The jaw of a parallel gripper hangs on two links. Origin: the inner pin; x points outward, z towards the work.

- Pins are 6 mm, at (0, 0) and (14, −5.5), in bushes 7 mm outside with flanges 0.5 mm thick.
- Each link ends in a fork with a 9.5 mm gap, 18 mm over its cheeks and 10.5 mm round the pin. It needs 0.3 mm of end play and swings from 49° outward to 11° inward.
- When shut, the two jaws meet 9.5 mm inward of the pin.
- Attachments up to 60 mm long are held by two M4 screws 12 mm apart, and need room between the shut jaws.

At an attachment's end the jaw grips with up to 125 N inward or 138 N outward, twice that for a moment if it meets fixed work alone. Each pivot has 0.03 mm of play; under an inward grip the face should still stand upright. We make 600 a year.

Bending at the lower attachment screw settles the material: 138 × 52 / 82 mm³ = 88 MPa every cycle, and double when one jaw touches alone. That is too near aluminium's fatigue limit, so the jaw is milled from C45 and blackened.

The tongue between the forks is 8.2 mm thick: the 9.5 mm gap less two flanges and the end play. Around both pins the sides are cut back to it over a 5.7 mm radius, so the links' cheeks swing free.

A lip at x −9.5 meets the other jaw. The blade's face stands at x −4, which leaves 5.5 mm on each side for attachments. The blade is 7 mm thick, 14 mm deep and 27 mm high, with M4 threads at z 15 and 27.

Under grip, the play of both links adds up to 0.06 mm over some 13 mm, a lean of about 0.26°. The gripping face is toed in by 0.25° to cancel it.

The part in OpenSCAD (millimetres):

```openscad
// Jaw.

$fn = 96;

LEAD = 0.3;  // lead-in of seats and holes
INNER_X = 23.5;
INNER_Z = 90;
OUTER_X = 37.5;
OUTER_Z = 84.5;
PAIR_X = OUTER_X - INNER_X;
PAIR_Z = OUTER_Z - INNER_Z;
LIP = 9.5;  // from the inner jaw pin to the lip that closes on the middle
SLOPE = 30;
TIP_D = 18;
TONGUE_T = 8.2;
BUSH_D = 7;
JAW_TOP = 7.2;
JAW_LIP_Z = 3.6;
JAW_BROW_X = 4.2;
JAW_TIP_X = 14.6;
JAW_EYE_R = 5.2;
JAW_RELIEF_R = 5.7;
JAW_CORNER_R = 3.1;
BLADE_IN = -4;
BLADE_OUT = 3;
BLADE_TOP = 34.3;
BLADE_D = 14;
BLADE_TOE = 0.25;  // degrees that the gripping face leans in: the grip takes up the pivots' play and sets it upright
BLADE_HOLES = [15, 27];  // for attachments
BLADE_M = 4;
PINS = [[0, 0], [PAIR_X, PAIR_Z]];
EPS = 0.01;

// A hole with a lead-in; its mouth is at the origin and opens along +z.
module sunk(d, depth, lead = LEAD) {
    translate([0, 0, -depth])
        cylinder(d = d, h = depth + EPS);
    translate([0, 0, -lead])
        cylinder(r1 = d / 2, r2 = d / 2 + lead + EPS, h = lead + EPS);
}

// Extrudes a side view, x and z, evenly to both sides of y = 0.
module across(width) {
    rotate([90, 0, 0])
        linear_extrude(height = width, center = true)
            children();
}

// The jaw's side view round its inner pin, below the blade; +x is outward.
module jaw_outline() {
    span = norm([LIP, JAW_LIP_Z]);
    bearing = atan2(JAW_LIP_Z, -LIP);
    touch = bearing + 90 - asin(JAW_EYE_R / span);
    tip_z = JAW_TOP - (JAW_TIP_X - JAW_BROW_X) * tan(SLOPE);
    // rounds the inner corners beside the outer eye
    offset(r = -JAW_CORNER_R) offset(delta = JAW_CORNER_R) {
        polygon([
            [-LIP, JAW_LIP_Z],
            [JAW_EYE_R * cos(touch), JAW_EYE_R * sin(touch)],
            [0, -JAW_EYE_R],
            [PAIR_X, -JAW_EYE_R],
            [JAW_TIP_X + JAW_EYE_R / 2, PAIR_Z + JAW_EYE_R / 2],
            [JAW_TIP_X, tip_z],
            [JAW_BROW_X, JAW_TOP],
            [-LIP, JAW_TOP]
        ]);
        for (pin = PINS)
            translate(pin) circle(JAW_EYE_R);
    }
}

// The blade's side view, rooted in the jaw.
module blade_outline() {
    toe = (BLADE_TOP - JAW_TOP) * tan(BLADE_TOE);
    polygon([
        [BLADE_OUT, 0],
        [BLADE_OUT, BLADE_TOP],
        [BLADE_IN - toe, BLADE_TOP],
        [BLADE_IN, JAW_TOP],
        [BLADE_IN, 0]
    ]);
}

// Where the cheeks of both links swing.
module jaw_relief() {
    offset(r = JAW_RELIEF_R)
        polygon([
            [0, 0],
            [-LIP, -LIP],
            [PAIR_X, -2 * LIP],
            [1.5 * PAIR_X, 1.5 * PAIR_Z]
        ]);
}

module jaw() {
    difference() {
        union() {
            across(TIP_D) jaw_outline();
            across(BLADE_D) blade_outline();
        }
        for (side = [-1, 1]) {
            translate([0, side * (TONGUE_T + TIP_D) / 2, 0])
                across(TIP_D) jaw_relief();
            for (pin = PINS)
                translate([pin[0], side * TONGUE_T / 2, pin[1]])
                    rotate([-90 * side, 0, 0])
                        sunk(BUSH_D, TONGUE_T / 2 + EPS);
        }
        // square to the gripping face
        translate([BLADE_IN, 0, JAW_TOP])
            rotate([0, -BLADE_TOE, 0])
                for (z = BLADE_HOLES)
                    translate([0, 0, z - JAW_TOP])
                        rotate([0, -90, 0])
                            sunk(BLADE_M, LIP, 0.2);
    }
}

jaw();
```
